An underwater pump motor, giving off 13 W, hangs from this piece in the 44 mm bore of a sealed plastic housing, while its 8 mm shaft passes out into flowing pool water through two 8 x 16 x 7 lip seals. Heights count from the motor's face: the motor has a 22 mm pilot 2 mm high and four M3 threads on a 28 mm circle; the housing's seat lies at 3 mm, with an O-ring 44 x 2 round the bore and four holes for 2.9 mm screws on a 57 mm circle, turned 45° from the motor's; a shroud centres on the outside in a 66.2 mm bore, and the impeller's hub begins at 25 mm. Water stands at up to 0.2 bar, and 30,000 are made a year.

The piece must hold the seals in line with the motor and carry 13 W into the water. Plastic would insulate the motor, so it is turned from 6061 aluminium and anodised against pool water.

The motor's pilot recess, 22.06 mm, and the 16 mm seal bore share one axis. A lip with a 10 mm opening separates them and stops the inner seal. The boss is 21 mm across, which leaves 2.5 mm round the seals and still clears the motor's screw heads. It ends at 18.2 mm, well below the impeller.

A 43.8 mm spigot enters the housing, and a 66 mm rim, 3 mm thick, covers the O-ring. Rim and boss show about 4,200 mm² to the water. A rise of 5 K needs 13 / (0.0042 x 5) = 620 W/m²K, which moving water should give; it is to be tested.

The motor's four holes pass from wet to dry, so their screws must seal under the head.

CAD program (CadQuery, mm):

```python
"""Pump flange."""

import math
import cadquery as cq

CLEAR = {2.9: 3.2, 3.5: 3.9, 4.2: 4.6}
MOTOR_PCD = 28
MOTOR_PILOT = 22
SEAL_D = 16
SEAL_W = 7
PUMP_BORE = 44
PUMP_FLANGE_D, PUMP_SPIGOT, PUMP_FLANGE_T, PUMP_PCD, PUMP_SEAL_AT, PUMP_BOSS_D = 66, 3, 6, 57, 3.4, 21
PUMP_BOSS_END, PUMP_PILOT_DEPTH, PUMP_THROAT = PUMP_SEAL_AT + 2 * SEAL_W + 0.8, 2.2, 10


def polar(r, angle):
    return r * math.cos(math.radians(angle)), r * math.sin(math.radians(angle))


def corners(pcd, first=45):
    return [polar(pcd / 2, first + 90 * k) for k in range(4)]


def turned(profile):
    """A profile of (radius, z) turned about z."""
    return cq.Workplane("XZ").polyline(profile).close().revolve(360, (0, 0, 0), (0, 1, 0))


def make_pump_flange():
    """Carries the pump motor on its pilot, and two greased 8 x 16 x 7 shaft seals in line with it. Its top lies in the pump's intake and gives the motor's 13 W to the water, at a rise of about 5 K."""
    spigot, rim, boss, seal, pilot, throat = PUMP_BORE / 2 - 0.1, PUMP_FLANGE_D / 2, PUMP_BOSS_D / 2, SEAL_D / 2, MOTOR_PILOT / 2 + 0.03, PUMP_THROAT / 2
    flange = turned([(pilot + 0.3, 0), (spigot - 0.5, 0), (spigot, 0.5), (spigot, PUMP_SPIGOT), (rim, PUMP_SPIGOT), (rim, PUMP_FLANGE_T - 0.5), (rim - 0.5, PUMP_FLANGE_T), (boss, PUMP_FLANGE_T), (boss, PUMP_BOSS_END - 0.5), (boss - 0.5, PUMP_BOSS_END),
                     (seal + 0.3, PUMP_BOSS_END), (seal, PUMP_BOSS_END - 0.8), (seal, PUMP_SEAL_AT), (throat, PUMP_SEAL_AT), (throat, PUMP_PILOT_DEPTH), (pilot, PUMP_PILOT_DEPTH), (pilot, 0.3)])
    holes = (
        cq.Workplane("XY")
        .pushPoints(corners(MOTOR_PCD) + corners(PUMP_PCD, 0))
        .circle(CLEAR[2.9] / 2)
        .extrude(PUMP_FLANGE_T)
    )
    return flange.cut(holes)


result = make_pump_flange()
```
